A relief-valve cavity in a hydraulic manifold needs a removable closure, 600 a year, that keeps pump oil at its inner end from tank oil round its middle, and both from the air, with up to 350 bar on either or both, in damp workshops. Measured inward from the cavity's flat 34 mm seat, there is a 15 degree seal cone, 23.9 mm at the mouth and 2.5 deep, a 7/8-14 UNF-2B thread to 16 mm, a 28 mm recess to 22.4, a lead-in from 17.6 mm diameter, and a 15.87 H8 bore from 23.9 to 34. It carries a 19.18 x 2.46 O-ring in the cone and, in the bore, a 12.42 x 1.78 O-ring between two 1.2 mm back-up rings, and must come out with an ordinary spanner.

With both oils at 350 bar, the 23.9 mm mouth gives 449 mm2 x 35 MPa = 15.7 kN outward. Tightened to 75 N m, the thread gives about 16.9 kN, so the shoulder stays seated, though narrowly. The 19.4 mm neck then carries only 57 MPa of tension, which free-cutting steel takes easily. I turn the plug from bar, mill a 27 mm hexagon and zinc plate it.

The neck is 3 mm long: it holds the large O-ring and is also the thread's relief. The thread is cut to 22.1 mm to leave room for zinc.

The nose is 15.79 mm, so the gap the seal could extrude into is 0.04 mm a side when centred. Its groove is 13.1 mm in diameter, which squeezes the 1.78 mm cord to 1.385, or 22 percent. At 4.8 mm wide it takes the ring and both back-ups, 4.18 mm together. It starts 25.7 mm from the shoulder, wholly inside the reamed bore, and the nose stops at 33 mm, 1 mm short of that bore's end.

The part in FreeCAD (millimetres):

```python
"""Cavity plug."""

import math

import FreeCAD as App
import Part
from FreeCAD import Vector

NOSE_BORE_D = 15.87
PLUG_HEX, PLUG_HEAD_D, PLUG_HEAD_H = 27, 30.5, 9
PLUG_CROWN_D, PLUG_CROWN_H = 26.5, 1.2
PLUG_NECK_D, PLUG_NECK_L = 19.4, 3
PLUG_THREAD_END, PLUG_LENGTH = 13, 33
PLUG_THREAD_D = 22.1  # 7/8-14 UNF-2A, in the middle of its limits once plated
PLUG_THREAD_CHAMFER = (PLUG_THREAD_D - PLUG_NECK_D) / 2
PLUG_NOSE_PLAY, PLUG_NOSE_CHAMFER = 0.08, 0.5  # the play takes up the zinc and the thread's run-out
PLUG_NOSE_D = NOSE_BORE_D - PLUG_NOSE_PLAY
GROOVE_D, GROOVE_W, GROOVE_START = 13.1, 4.8, 25.7


def turned(points):
    """Solid of revolution about Z from (radius, z) points."""
    profile = [Vector(0, r, z) for r, z in points]
    face = Part.Face(Part.makePolygon(profile + profile[:1]))
    return face.revolve(Vector(0, 0, 0), Vector(0, 0, 1), 360)


head = turned([(0, 0), (PLUG_HEAD_D / 2, 0), (PLUG_HEAD_D / 2, PLUG_HEAD_H - PLUG_CROWN_H),
               (PLUG_CROWN_D / 2, PLUG_HEAD_H), (0, PLUG_HEAD_H)])
hex_radius = PLUG_HEX / 2 / math.cos(math.radians(30))
corners = [Vector(hex_radius * math.cos(math.radians(60 * i)),
                  hex_radius * math.sin(math.radians(60 * i)), 0) for i in range(6)]
hexagon = Part.Face(Part.makePolygon(corners + corners[:1]))
head = head.common(hexagon.extrude(Vector(0, 0, PLUG_HEAD_H)))

# neck and thread, then the nose with its groove
shank = turned([(0, 0), (0, -PLUG_LENGTH),
                (PLUG_NOSE_D / 2 - PLUG_NOSE_CHAMFER, -PLUG_LENGTH),
                (PLUG_NOSE_D / 2, -PLUG_LENGTH + PLUG_NOSE_CHAMFER),
                (PLUG_NOSE_D / 2, -GROOVE_START - GROOVE_W),
                (GROOVE_D / 2, -GROOVE_START - GROOVE_W),
                (GROOVE_D / 2, -GROOVE_START),
                (PLUG_NOSE_D / 2, -GROOVE_START),
                (PLUG_NOSE_D / 2, -PLUG_THREAD_END),
                (PLUG_NECK_D / 2, -PLUG_THREAD_END),
                (PLUG_THREAD_D / 2, -PLUG_THREAD_END + PLUG_THREAD_CHAMFER),
                (PLUG_THREAD_D / 2, -PLUG_NECK_L - PLUG_THREAD_CHAMFER),
                (PLUG_NECK_D / 2, -PLUG_NECK_L), (PLUG_NECK_D / 2, 0)])

result = head.fuse(shank).removeSplitter()
Part.show(result)
```
